Where a die-cast cover closes the end of an air valve, one gasket has to seal both the valve's bore and a small air passage beside it, as a single room. That room holds supply air, with 12 bar at proof.

Take the bore's axis as datum. The cover has a flat-bottomed recess, 1.4 mm deep, shaped like a pear: radius 9 mm round the axis, radius 2.5 mm round the passage at (7.5, 13), joined by straight tangents. Inside it, a round hollow of 14.5 mm diameter on the axis drops away deeper. The passage in the body is 2.1 mm wide and must stay open. The body's face is flat but for a boss of 13 mm diameter round the bore, which stands 3.5 mm out through the gasket into the hollow, and two screws pull the cover down until metal meets metal.

Nothing moves here. Air is dry, at -10 to 60 °C. We need 100,000 a year.

Moulded NBR suits dry air at these temperatures, and a mould can follow the pear outline in one piece. Parting it at mid height keeps flash off the two faces that seal.

The height is 1.8 mm. In the 1.4 mm recess it is squeezed by 0.4 mm, or 22%, and the metal faces set that squeeze.

The outline follows the recess with 0.1 mm of play, so the gasket drops in, and pressure from inside presses it against the recess wall. The band is 1.3 mm wide. Round the bore it needs to stay on the 1.75 mm floor beside the hollow; squeezed, it spreads to about 1.56 mm. Round the passage its free inner radius is 1.1 mm, just outside the passage's 1.05. Squeezed, it may cover the rim there by about 0.1 mm, which still leaves the way open. All edges are rounded.

CAD program (OpenSCAD, mm):

```openscad
// Cover gasket.

$fn = 180;

HEIGHT = 35;
AXIS_Z = HEIGHT / 2;
AIR_Z = 30.5;
PASSAGE_Y = -7.5;
SEAT_R = 9;
SEAT_EAR_R = 2.5;
GASKET_W = 1.3;
GASKET_H = 1.8;
GASKET_PLAY = 0.1;

ear = [-PASSAGE_Y, AIR_Z - AXIS_Z];
fillet_r = GASKET_W / 3;
fillet_steps = 8;
eps = 0.01;

// Inset and height of the fillet at a step, from the wall to the flat face
function fillet_inset(i) = fillet_r * (1 - cos(90 * i / fillet_steps));
function fillet_z(i) = GASKET_H / 2 - fillet_r * (1 - sin(90 * i / fillet_steps));

// The pear shape round the bore and the return-air passage
module pear(inset, top_inset, h) {
    hull() {
        cylinder(h = h, r1 = SEAT_R - inset, r2 = SEAT_R - top_inset);
        translate(ear)
            cylinder(h = h, r1 = SEAT_EAR_R - inset, r2 = SEAT_EAR_R - top_inset);
    }
}

// Solid pear with rounded rims, centred on z = 0
module outer() {
    hull()
        for (i = [0 : fillet_steps]) {
            inset = GASKET_PLAY + fillet_inset(i);
            translate([0, 0, -fillet_z(i)])
                pear(inset, inset, 2 * fillet_z(i));
        }
}

// Opening that flares out at its upper rim
module flare() {
    for (i = [0 : fillet_steps - 1]) {
        low = GASKET_PLAY + GASKET_W - fillet_inset(i);
        high = GASKET_PLAY + GASKET_W - fillet_inset(i + 1);
        rise = fillet_z(i + 1) - fillet_z(i);
        translate([0, 0, fillet_z(i)])
            hull() {
                pear(low, high, rise);
                translate([0, 0, rise])
                    pear(high, high, eps);
            }
    }
}

module inner() {
    inset = GASKET_PLAY + GASKET_W;
    translate([0, 0, -GASKET_H / 2 - eps])
        pear(inset, inset, GASKET_H + 2 * eps);
    flare();
    mirror([0, 0, 1]) flare();
}

module gasket() {
    translate([0, 0, GASKET_H / 2])
        difference() {
            outer();
            inner();
        }
}

gasket();
```
